The oil of a self-contained hydraulic puller goes in through a port in the side of its body. Design the closure for that port; 3,000 are needed a year.

All distances are from the body's axis, outward along the port:
- M10 x 1 thread from 21 to 35 mm;
- plain 12 mm bore from 35 mm to the surface at 46 mm, its floor left as a 118 degree drill cone, its mouth opened to 13.5 mm at 90 degrees.

What it has to do:
- keep in oil that is at reservoir pressure only, in any position of the tool;
- stay below the surface, where hands and machine frames rub past;
- come out with a common workshop tool, for filling and topping up;
- stand oil, damp and dirt.

With no pressure behind it, this screw needs sealing but hardly any strength. It is turned from free-cutting steel 11SMnPb30 and blackened.

The seal is a 1.5 mm O-ring on the 11.9 mm stem, in a groove 9.6 mm across and 2.2 mm wide. In the 12 mm bore the cord is squeezed by 0.3 mm, a fifth. It seals on the bore's wall, so tightness doesn't depend on torque, and the port's wide mouth leads it in.

The stem's chamfered shoulder lands on the drill cone at the bore's floor, which gives a definite stop without a machined seat. A neck of 8.4 mm between thread and stem gives the threading tool its run-out.

At 20.5 mm long, the screw ends about 43 mm from the axis, nearly 3 mm below the surface. A slot 1.5 mm wide and 2 mm deep takes an ordinary screwdriver.

The part in CadQuery (millimetres):

```python
"""Port screw. Closes the fill port.

z runs outward along the port, but the screw is drawn 2.3 mm further out than it sits:
screwed home, its shoulder (z = 37) lies 34.7 mm from the body's axis.
"""

import cadquery as cq

CORD_GROOVE = 2.2
CORD_DEPTH = 1.2
PORT_D = 12
PORT_THREAD = 10
STEM_PLAY = 0.1
SCREW_TIP, SCREW_NECK, SCREW_LAND, SCREW_SEAL, SCREW_END, SLOT_W, SLOT_H = 25, 35, 37, 40, 45.5, 1.5, 2
SCREW_NECK_D, SCREW_STEM = 8.4, PORT_D - STEM_PLAY
TIP_CHAMFER, STEM_CHAMFER = 0.7, 0.4

# Half the section of the screw, revolved about z
screw = (
    cq.Workplane("XZ")
    .polyline([
        (0, SCREW_TIP),
        (PORT_THREAD / 2 - TIP_CHAMFER, SCREW_TIP),
        (PORT_THREAD / 2, SCREW_TIP + TIP_CHAMFER),
        (PORT_THREAD / 2, SCREW_NECK),
        (SCREW_NECK_D / 2, SCREW_NECK),
        (SCREW_NECK_D / 2, SCREW_LAND),
        (SCREW_STEM / 2 - STEM_CHAMFER, SCREW_LAND),
        (SCREW_STEM / 2, SCREW_LAND + STEM_CHAMFER),
        (SCREW_STEM / 2, SCREW_END),
        (0, SCREW_END),
    ])
    .close()
    .revolve(360, (0, 0, 0), (0, 1, 0))
)

# Cord groove, its middle at SCREW_SEAL
groove = (
    cq.Workplane("XY", origin=(0, 0, SCREW_SEAL - CORD_GROOVE / 2))
    .circle(PORT_D / 2)
    .circle(PORT_D / 2 - CORD_DEPTH)
    .extrude(CORD_GROOVE)
)

# Screwdriver slot
slot = cq.Workplane("XY", origin=(0, 0, SCREW_END)).box(PORT_D + 2, SLOT_W, 2 * SLOT_H)

result = screw.cut(groove).cut(slot)
```
